A spirit flame under a toy boiler needs a chimney to draw its hot gas out of the firebox. It stands in an 18.4 mm hole in a 0.8 mm steel deck, with a loose brass collar of 18.1 mm bore, 20.5 mm outside diameter and 8.5 mm height round it on the deck's top face; below the deck there is room for a diameter of 23 mm. It may rise 97 mm above the deck and must take a 30 N sideways push at its top; the workshop makes 1,000 a year and has no press tools.

I take 18 x 0.5 mm C260 brass tube, bought annealed, because both of its ends are stretched. It rises 78 mm above the deck. The push gives 30 x 78 = 2,340 N mm on a section modulus of 117 mm³, or 20 MPa in the tube.

The foot is flared to 20.5 mm below the sheet, and bears on the lower edge of the hole. With the collar soldered to the tube above, the deck is gripped from both sides and no screw is needed.

The mouth opens to 25 mm over about the last 9 mm. That stretches the rim by 39 %, which annealed C260 bears and hard tube would not. Both flares are formed in one stroke once the tube stands in the deck, and the tube is polished after joining.

CAD program (CadQuery, mm):

```python
"""Chimney. An annealed tube whose two ends are flared in one stroke, once it stands in the deck."""

import math

import cadquery as cq

SHEET = 0.8
BRASS = 0.5
CHIMNEY_D = 18
CHIMNEY_H = 78
FLARE_D = 25
FLARE_H = 7
FLUE_HOLE, SWAGE_D, SWAGE_H = 18.4, 20.5, 1.5  # the foot is swaged under the deck

waist = SWAGE_H * (FLUE_HOLE - CHIMNEY_D) / (SWAGE_D - FLUE_HOLE) - SHEET
neck = CHIMNEY_H - FLARE_H
outer = CHIMNEY_D / 2
bore = outer - BRASS

# lean of the swage and of the flare from the vertical
swage = math.atan2(SWAGE_D / 2 - outer, waist + SHEET + SWAGE_H)
flare = math.atan2(FLARE_D / 2 - outer, FLARE_H)

# length that each bend takes from the straight sheet on either side of its corner
swage_bend = BRASS * math.tan(swage / 2)
flare_bend = FLARE_H * math.tan(flare / 2)

# outer face of the sloping sheet: free end and start of the bend
foot = (SWAGE_D / 2, -SHEET - SWAGE_H)
foot_bend = (outer + swage_bend * math.sin(swage), waist - swage_bend * math.cos(swage))
lip = (FLARE_D / 2, CHIMNEY_H)
lip_bend = (outer + flare_bend * math.sin(flare), neck + flare_bend * math.cos(flare))


def inside(point, lean):
    """The point across the sheet, on its inner face."""
    return (point[0] - BRASS * math.cos(lean), point[1] + BRASS * math.sin(lean))


result = (
    cq.Workplane("XZ")
    .moveTo(*foot)
    .lineTo(*foot_bend)
    .tangentArcPoint((outer, waist + swage_bend), relative=False)
    .lineTo(outer, neck - flare_bend)
    .tangentArcPoint(lip_bend, relative=False)
    .lineTo(*lip)
    .lineTo(*inside(lip, flare))
    .lineTo(*inside(lip_bend, flare))
    .tangentArcPoint((bore, neck - flare_bend), relative=False)
    .lineTo(bore, waist + swage_bend)
    .tangentArcPoint(inside(foot_bend, -swage), relative=False)
    .lineTo(*inside(foot, -swage))
    .close()
    .revolve(360, (0, 0, 0), (0, 1, 0))
)
```
